- One sheet of a two-phase stepper motor's stator, which is 32.5 mm long.
- Datum: the motor's axis.
- Rotor: 31.88 mm across, with 50 teeth. It needs a gap of 0.06 mm a side.
- The end covers centre in the same bore, on 31.99 h7 spigots.
- Four M3 tie screws pass at (±25.5, ±15) mm.
- The frame is 60 mm square. Four screws with 10 mm washers are fed in along its corners, on a 70 mm circle.
- Each pole carries 54 turns of 0.44 mm wire on plastic liners 1.2 mm thick, wound from inside the bore.
- Holding torque: about 0.77 N m.
- 390,000 sheets a year.

Eight poles stand 45° apart. At the rotor's pitch of 7.2° that is 6.25 teeth, so each pole is a quarter tooth off the next, as two phases need. Each has six teeth, 0.8 mm wide and 0.7 deep once honed.

The flux sets the iron. Six teeth make 4.8 mm, so the pole is 5.6 mm wide, and 1.6 mm stands behind the teeth in the shoe. The slots end 24.5 mm from the axis, which leaves 5.5 mm of back iron at the flats.

The outline is 60 mm across, with corners stepped in to clear the washers by 0.25 mm. Tie holes are 3.4 mm.

M400-50A strip, 0.5 mm thick, limits eddy currents. A progressive die pays at this number. Stamped sheets never stack to a true bore, so the bonded stack is honed to 32 H6, which the gap and the spigots need. A sheet punched at the finished 32 mm would leave the hone nothing to cut, so the die punches the bore at 31.9 mm, which leaves 0.05 mm a side.

CAD program (CadQuery, mm):

```python
"""Stator lamination."""

import math
import cadquery as cq

FRAME = 60
CLEAR = {3: 3.4, 4: 4.5}
LOBE_W = 39
LOBE_R = 2.5
STEP_R = 4.5
TIES = [(sx * 25.5, sy * 15) for sx, sy in ((1, 1), (-1, 1), (-1, -1), (1, -1))]
SHEET, POLES, POLE_TEETH, ROTOR_TEETH = 0.5, 8, 6, 50  # a sheet with its bonding varnish
BORE = 32  # once the bonded stack is honed
HONE_STOCK = 0.05  # left on the bore's radius by the die
TOOTH_W = 0.8
TOOTH_H = 0.7
POLE_W, SHOE_BACK, SLOT_BOTTOM = 5.6, 18.3, 24.5
SHOE_W = BORE * math.sin(math.radians((POLE_TEETH - 1) * 180 / ROTOR_TEETH)) + TOOTH_W


def polar(radius, degrees):
    return (radius * math.cos(math.radians(degrees)), radius * math.sin(math.radians(degrees)))


def slope(degrees):
    return math.tan(math.radians(degrees))


def reach(edge):
    center = edge.Center()
    return max(abs(center.x), abs(center.y))


def motor_outline(thickness):
    """The square frame with its corners stepped in, to clear the corner screws."""
    return (
        cq.Workplane("XY")
        .rect(FRAME, LOBE_W)
        .extrude(thickness)
        .union(cq.Workplane("XY").rect(LOBE_W, FRAME).extrude(thickness))
        .edges("|Z")
        .filter(lambda e: reach(e) < LOBE_W / 2 + 0.1)
        .fillet(STEP_R)
        .edges("|Z")
        .filter(lambda e: reach(e) > FRAME / 2 - 0.1)
        .fillet(LOBE_R)
    )


def slot_side(inset=0.0, shoe=SHOE_W):
    """Half a winding slot beside the pole on +X: from the shoe's tip to the slot's middle, moved in by inset."""
    bottom = SLOT_BOTTOM - inset
    return [(SHOE_BACK + inset, shoe / 2), (SHOE_BACK + inset, POLE_W / 2 + inset), (bottom, POLE_W / 2 + inset), (bottom, bottom * slope(180 / POLES))]


def mirrored(points):
    """The same points on the other side of the slot's middle, in reverse."""
    c, s = polar(1, 360 / POLES)
    return [(x * c + y * s, x * s - y * c) for x, y in reversed(points)]


def slot_outline(inset=0.0, shoe=SHOE_W, mouth=BORE / 2 - 2):
    side = [(mouth, shoe / 2), *slot_side(inset, shoe)]
    return side + mirrored(side[:-1])


slot = cq.Workplane("XY").polyline(slot_outline()).close().extrude(SHEET)
tooth_gaps = (
    cq.Workplane("XY")
    .polarArray(BORE / 2, -(POLE_TEETH - 2) * 180 / ROTOR_TEETH, (POLE_TEETH - 2) * 360 / ROTOR_TEETH, POLE_TEETH - 1)
    .rect(2 * TOOTH_H, math.pi * BORE / ROTOR_TEETH - TOOTH_W)
    .extrude(SHEET)
)

# bore, poles, teeth and tie holes
sheet = (
    motor_outline(SHEET)
    .pushPoints([(0, 0)])
    .circle(BORE / 2 - HONE_STOCK)
    .cutThruAll()
    .pushPoints(TIES)
    .circle(CLEAR[3] / 2)
    .cutThruAll()
)
for i in range(POLES):
    angle = i * 360 / POLES
    sheet = sheet.cut(slot.rotate((0, 0, 0), (0, 0, 1), angle))
    sheet = sheet.cut(tooth_gaps.rotate((0, 0, 0), (0, 0, 1), angle))

result = sheet
```
